This fixed part stands in one robot arm link, carries the next and holds a small belt pulley still. Taking the link's seat face as zero, it fits from below into a pocket 80 mm across and 11 mm deep, with four M4 threads at 36 mm radius and ±35 and ±95 degrees and a 3 mm dowel at 0 degrees; above it come two 25 x 37 x 7 mm bearings, 30 mm apart with spacers between them, from 2 to 46 mm, the pulley from 46 to 75 mm with a 17.5 mm bore and a keyway at 0 degrees for a 3 mm key, and an M17 x 1 nut 5 mm thick. Belts pull with 660 N each: the next link's on the pulley, at 66.5 mm and 15 mm radius, another on the bearings, at 10.5 mm. Two lines rise from an 11 mm insert, damp may enter, and 60 are needed yearly.

Bearing seat, foot and thread must run true to each other, so the post is one turned piece. Stainless 303 turns well and does not rust if damp gets in.

The foot is 5 mm thick and 80 mm across, less 0.04 mm for fit. A 2 mm neck lifts the lower bearing clear. The 25 mm seat ends 0.5 mm below the top of the upper bearing, so the pulley clamps the bearing's ring and not the post. The pulley's seat is just larger than the M17 thread, so the pulley passes over it.

An 11 mm bore takes the insert and the lines. The weakest section is the pulley's seat: 660 N x 21 mm over 440 mm³ gives 32 N/mm². The keyseat raises that somewhat, but 303 yields at about 240 N/mm². Lower down, that pull returns through the bearings.

The belt's 10 N m puts about 50 N/mm² on the 22 mm key.

The part in FreeCAD (millimetres):

```python
"""Elbow post, foot down. The link's seat face, the brief's zero, is at z = 40."""

import math
import FreeCAD as App
import Part
from FreeCAD import Vector

CLEARANCE = {2: 2.4, 2.5: 2.9, 3: 3.4, 4: 4.5, 5: 5.5, 6: 6.6}
FIT = 0.04  # comes off every pilot
LEAD_IN = 0.5
LINK = 150
FORE_BOTTOM = 84
FORE_FLOOR = 95
RECESS = 2  # depth of the pilot recesses
BEARING_BORE = 25
BEARING_W = 7
BEARING_GAP = 30
INNER_LAND = 28.5
ELBOW_HUB_TOP = FORE_BOTTOM + RECESS
BEARING_STACK = 2 * BEARING_W + BEARING_GAP
POST_BORE = 11
POST_NECK = 17
NUT_T = 5
ELBOW_FOOT = 35
ELBOW_FOOT_D = 80
FOOT_T = 5
KEY_DEPTHS = {3: (1.8, 1.4), 4: (2.5, 1.8), 5: (3, 2.3), 6: (3.5, 2.8)}  # DIN 6885, in shaft and hub, by the key's width
ELBOW_SEAT = 17.5, 3, 22  # it passes over the thread; the 19-tooth pulley has no room for a wider key, and this bears 50 N/mm2 at the belt's full pull
ARM_BELT_W = 15
FORE_BELT = FORE_FLOOR + 4


def polar(radius, angle, centre=(0, 0)):
    return centre[0] + radius * math.cos(math.radians(angle)), centre[1] + radius * math.sin(math.radians(angle))


def both_sides(*points):
    return [(x, side * y) for x, y in points for side in ((1, -1) if y else (1,))]


def along(a, b, distance):
    share = distance / math.dist(a, b)
    return a[0] + (b[0] - a[0]) * share, a[1] + (b[1] - a[1]) * share


FAR = (LINK, 0)  # the next axis, in a link's own frame
ELBOW_FOOT_HOLES = both_sides(polar(36, 35, FAR), polar(36, 95, FAR))
ELBOW_FOOT_DOWEL = [polar(36, 0, FAR)]


def moved(points, by):
    return [(x + by[0], y + by[1]) for x, y in points]


def drill(shape, points, z, diameter, depth):
    """Holes going up from z."""
    return shape.cut([Part.makeCylinder(diameter / 2, depth, Vector(x, y, z)) for x, y in points])


def contour(profile):
    """The (radius, z) corners of a turned profile, given as (diameter, z) or (diameter, z, chamfer)."""
    corners = [(p[0] / 2, p[1]) for p in profile]
    points = []
    for k, corner in enumerate(corners):
        if len(profile[k]) == 3:
            points += [along(corner, corners[k - 1], profile[k][2]), along(corner, corners[(k + 1) % len(corners)], profile[k][2])]
        else:
            points.append(corner)
    return points


def turn(profile):
    points = [Vector(r, 0, z) for r, z in contour(profile)]
    section = Part.Face(Part.makePolygon(points + points[:1]))
    return section.revolve(Vector(0, 0, 0), Vector(0, 0, 1), 360)


def post_neck(bearing_top, nut_seat, pulley_seat=None):
    """From the top bearing up: the pulley's seat and the lock nut's thread."""
    shoulder, run_out, top = bearing_top - 0.5, nut_seat - 2.5, nut_seat + NUT_T + 0.5
    seat = [(pulley_seat[0] - FIT, shoulder), (pulley_seat[0] - FIT, run_out - 1), (POST_NECK, run_out)] if pulley_seat else [(POST_NECK, shoulder)]
    return [(BEARING_BORE, shoulder, LEAD_IN), *seat, (POST_NECK, top, 0.8), (POST_BORE, top, 1)]


def keyseat(shaft, width, length, z=0):
    x = shaft / 2 - KEY_DEPTHS[width][0]
    r = width / 2
    low, high = z - length / 2 + r, z + length / 2 - r
    slot = Part.Wire([
        Part.LineSegment(Vector(x, r, low), Vector(x, r, high)).toShape(),
        Part.Arc(Vector(x, r, high), Vector(x, 0, high + r), Vector(x, -r, high)).toShape(),
        Part.LineSegment(Vector(x, -r, high), Vector(x, -r, low)).toShape(),
        Part.Arc(Vector(x, -r, low), Vector(x, 0, low - r), Vector(x, r, low)).toShape(),
    ])
    return Part.Face(slot)


ELBOW_NUT = FORE_BELT + ARM_BELT_W + 1
ELBOW_KEY = (ELBOW_HUB_TOP + ELBOW_NUT) / 2 - 2


def post_foot(diameter, bottom, first_bearing):
    top = bottom + FOOT_T
    return [(POST_BORE, bottom, 4), (diameter - FIT, bottom, LEAD_IN), (diameter - FIT, top, LEAD_IN), (INNER_LAND - FIT, top), (INNER_LAND - FIT, first_bearing, 0.3), (BEARING_BORE, first_bearing)]


ELBOW_POST = post_foot(ELBOW_FOOT_D, ELBOW_FOOT, ELBOW_HUB_TOP - BEARING_STACK) + post_neck(ELBOW_HUB_TOP, ELBOW_NUT, ELBOW_SEAT)

post = turn(ELBOW_POST)
post = drill(post, moved(ELBOW_FOOT_HOLES, (-LINK, 0)), ELBOW_FOOT, CLEARANCE[4], FOOT_T)
post = drill(post, moved(ELBOW_FOOT_DOWEL, (-LINK, 0)), ELBOW_FOOT, 3, FOOT_T)
post = post.cut(keyseat(*ELBOW_SEAT, ELBOW_KEY).extrude(Vector(ELBOW_SEAT[1], 0, 0)))

result = post.removeSplitter()
Part.show(result)
```
